- Job: the fixed running track for one row of 3 mm balls in a linear slide. The balls run between this piece and a groove in the moving slider, and must carry load up, down and sideways.
- Datum: the ball row's centreline; x points away from the slider.
- The slider's face lies at x = -0.4.
- The piece is bedded in epoxy in an aluminium channel 7.7 mm high, whose back is at x = 4.1 and whose mouth is at x = 0.8. The epoxy needs 0.1 mm at back, top and bottom.
- A plastic scoop, 1.1 mm wide over its last 0.8 mm, travels with the slider and reaches x = 2. A 0.6 mm wire, centred at x = 2.35, travels behind it. Neither may touch.
- End blocks stand 490 mm apart. Balls and rubber wipers enter from either end.
- Load: up to about 400 N on one ball in an end-stop impact.
- The piece can be ground only before it is bedded.
- 2,400 a year.

Rolling balls at 400 N need bearing steel, so this is drawn 100Cr6 bar. It is milled, hardened to 60 HRC and ground on its long faces and in the groove while still loose.

The section is 3.6 x 7.5 mm, which fills the channel less the epoxy. The groove is a Gothic arch of 1.6 mm radius: each ball touches two flanks at 45 degrees, so one row carries load both ways. Between the flanks a slot 1.5 mm wide runs 2.8 mm deep from the ball row. It clears the scoop by 0.2 mm on each side and the wire by 0.15 mm at the bottom, and leaves 1.2 mm of steel behind it.

The bar is 489.6 mm long, 0.2 short of each end block. A conical lead-in at both ends lets balls and wipers enter without catching. Both back edges are chamfered 0.5 mm.

The part in build123d (millimetres):

```python
"""Raceway. Its origin lies on the ball row."""

from math import sqrt
from build123d import *

LENGTH = 490
END_PLAY = 0.2
BALL_D = 3
BALL_PLAY = 0.01  # on each flank; taken up by balls picked to size, in steps of 0.002, for a light preload; they are drawn nominal
ARCH_R = 1.6  # Gothic arch, 0.53 x the ball, touched at 45 degrees: a ball bears 600 N
RELIEF_W, RELIEF = 1.5, 2.8  # the root of the raceway's groove, in which the scoops and the wire run
RACE_GAP, RACE_T, RACE_H, RACE_CHAMFER, RACE_LEAD_IN = 0.4, 3.6, 7.5, 0.5, 2.5
MID = LENGTH / 2
ARCH_SHIFT = (ARCH_R - BALL_D / 2 - BALL_PLAY) / sqrt(2)  # each flank's centre lies so far beyond the ball's, both ways
DOWN = (0, 0, -1)
RIGHT = (1, 0, 0)
LEFT = (-1, 0, 0)
FAR = (0, 1, 0)
ON = (Align.CENTER, Align.CENTER, Align.MIN)


def across(y):
    """The plane across the bar at y; it looks toward -y."""
    return Plane.XZ.offset(-y)


def facing(spot, way):
    return Location(Plane(spot, z_dir=way))


def ball_groove(run):
    """A Gothic arch along y about the ball row; it deepens toward +x. run: (y, how far the flanks are eased there)."""
    with BuildPart() as groove:
        for flank, mode in ((-1, Mode.ADD), (1, Mode.INTERSECT)):
            centre = (-ARCH_SHIFT, 0, flank * ARCH_SHIFT)
            with BuildSketch(Plane(centre, x_dir=LEFT, z_dir=DOWN)):
                Polygon((0, run[0][0]), *[(ARCH_R + ease, y) for y, ease in run], (0, run[-1][0]), align=None)
            revolve(axis=Axis(centre, FAR), mode=mode)
    return groove.part


with BuildPart() as raceway:
    with BuildSketch(across(0)) as section:
        with Locations((RACE_GAP + RACE_T / 2, 0)):
            Rectangle(RACE_T, RACE_H)
        chamfer(section.vertices().group_by(Axis.X)[-1], RACE_CHAMFER)
        Rectangle(RELIEF, RELIEF_W, align=(Align.MIN, Align.CENTER), mode=Mode.SUBTRACT)
    extrude(amount=MID - END_PLAY, both=True)
    add(ball_groove([(-MID, 0), (MID, 0)]), mode=Mode.SUBTRACT)
    with Locations(*[facing((0, end * (MID - END_PLAY), 0), RIGHT) for end in (-1, 1)]):  # lead-ins for balls and wipers
        Cone(RACE_LEAD_IN, 0, RACE_LEAD_IN, align=ON, mode=Mode.SUBTRACT)

result = raceway.part
```
